In a lathe steady rest, a hydraulic piston drives one slide, which carries the centre roller and the cam for two arms. Please design that slide. Stroke: 285 mm. Datum: x from the body's rear face with the slide drawn back, y and z from the slide's axis.

- Guide: bronze gibs 210.004 mm apart in height, steel walls 180 mm apart.
- Piston rod: 70 mm shoulder at x 90, M50x1.5 stud 60 mm long with a 12 mm plain end; 249 kN.
- Cam: 60 mm thick, centred at z 0, x 170 to 606. It pushes back with up to 183 kN.
- Centre roller: 180 mm across, 125 mm wide with side rings, 60 mm axle at x 927, up to 84 kN.
- Guards on the front: 21 mm thick, level with the roller's front at x 1,017.
- Roller oil: from a groove in the wall at z 90, y 0, x 650 to 935.

It runs in oil, and its front meets coolant. We build ten a year.

The slide is a rectangular bar, 210 mm high and 179.92 mm wide, which leaves 0.08 mm between the walls. It runs from x 90 to 996, so the 21 mm guards end level with the roller.

42CrMo4 is strong at the core, and nitriding gives it a hard skin against the bronze with little distortion. It is milled first and ground last.

A notch takes the cam. Its rear shoulder bears the cam's thrust directly: 183,000/(60 × 210) = 14.5 MPa, so the screws need not carry it. Beside the cam, a 60 mm web passes on the centre roller's 84 kN, 60 mm off its middle. Through the cam's screw holes, 170 mm of height is left: 49 MPa in bending plus 8 MPa in compression.

The roller's well is 190 mm high, which gives 5 mm of clearance above, below and behind. A 6 mm hole at x 650 stays over the oil groove for the whole stroke and feeds a drilling to the axle.

CAD program (CadQuery, mm):

```python
"""Slide. Its height runs along y; TOP and BOTTOM are the walls at z 90 and -90."""

import cadquery as cq

SIDES = (1, -1)
PITCH = {6: 1, 8: 1.25, 10: 1.5, 12: 1.75, 16: 2, 20: 2.5, 24: 3, 30: 3.5, 36: 4}
GAP = 180
CHEEK = GAP / 2
FEED_X = 650
WORK = 1475
OPEN_R = 548
FORK = 125
AXLE_D = 60
OVER = 0.02
LOCK_Z = 76
SLIDE_H, SLIDE_FRONT = 210, 996
SLIDE_REAR, SLIDE_PLAY, WELL_H, WELL_R = 90, 0.08, 190, 12.5
CAM_T, CAM_REAR, CAM_ROOM = 60, 170, 612
PIN_D = 20
ROD_THREAD = 50
ROD_PITCH = 1.5
STUD_L = 60
DOG_L = 12

CENTRE = WORK - OPEN_R


def tapped(thread, length, depth=None):
    """The core and the thread of a tapped hole, as (diameter, depth)."""
    size, pitch = thread if isinstance(thread, tuple) else (thread, PITCH[thread])
    core = round(size - pitch, 1) if size <= 12 else round(2 * (size - pitch)) / 2
    return [(core, depth or length + 4 * pitch), (size, length)]


def drill(body, plane, points, steps):
    """A row of like holes, going along the plane's normal."""
    for d, depth in steps:
        body = body.cut(cq.Workplane(plane).pushPoints(points).circle(d / 2).extrude(depth))
    return body


BOTTOM = cq.Plane((0, 0, -CHEEK), (1, 0, 0), (0, 0, 1))
TOP = cq.Plane((0, 0, CHEEK), (1, 0, 0), (0, 0, -1))
CAM_SEAT = cq.Plane((0, 0, CAM_T / 2), (1, 0, 0), (0, 0, 1))
REAR = cq.Plane((SLIDE_REAR, 0, 0), (0, 1, 0), (1, 0, 0))
FRONT = cq.Plane((SLIDE_FRONT, 0, 0), (0, 1, 0), (-1, 0, 0))

CAM_STEP = [(-GAP, CAM_REAR), (CAM_T / 2 + 3, CAM_REAR), (CAM_T / 2 + 3, CAM_REAR + 20),
            (CAM_T / 2, CAM_REAR + 20), (CAM_T / 2, CAM_ROOM), (-GAP, CAM_ROOM)]

cam_room = (
    cq.Workplane("ZX")
    .polyline(CAM_STEP)
    .close()
    .extrude(SLIDE_H, both=True)
    .edges("|Y and (>Z or (>X and (not <Z)))")
    .fillet(2)
)
well = (
    cq.Workplane("XY", origin=(CENTRE, 0, 0))
    .box(WELL_H, WELL_H, FORK)
    .edges("|X")
    .fillet(WELL_R)
)

slide = (
    cq.Workplane("YZ", origin=(SLIDE_REAR, 0, 0))
    .rect(SLIDE_H, GAP - SLIDE_PLAY)
    .extrude(SLIDE_FRONT - SLIDE_REAR)
    .cut(cam_room)
    .cut(well)
)

# axle bore
slide = drill(slide, BOTTOM, [(CENTRE, 0)], [(AXLE_D, GAP)])

# cam dowels and screws
slide = drill(slide, CAM_SEAT, [(x, 0) for x in (290, 490)], [(PIN_D + OVER, CAM_T)])
slide = drill(slide, CAM_SEAT, [(x, s * 60) for x in (240, 540) for s in SIDES], tapped(20, CHEEK - CAM_T / 2))

# for eye bolts
slide = drill(slide, BOTTOM, [(x, 0) for x in (120, 650)], tapped(16, 28))

# axle locks, the one at z 76 reaching the feed hole
slide = drill(slide, FRONT, [(0, -LOCK_Z), (0, LOCK_Z)], tapped(10, 44))
upper = cq.Plane((SLIDE_FRONT, 0, LOCK_Z), (0, 1, 0), (-1, 0, 0))
slide = drill(slide, upper, [(0, 0)], tapped(10, 44, SLIDE_FRONT - FEED_X + 4))
slide = drill(slide, TOP, [(FEED_X, 0)], [(6, CHEEK - LOCK_Z)])

# rod thread and its lock
slide = drill(slide, REAR, [(0, 0)], tapped((ROD_THREAD, ROD_PITCH), STUD_L + 6, CAM_REAR - SLIDE_REAR - 4))
slide = drill(slide, BOTTOM, [(SLIDE_REAR + STUD_L + DOG_L / 2, 0)], tapped(10, CHEEK - 20) + [(11, 35)])

# screws of the front guards
slide = drill(slide, FRONT, [(y, s * 74) for y in (44, -44) for s in SIDES], tapped(8, 18))

result = slide
```
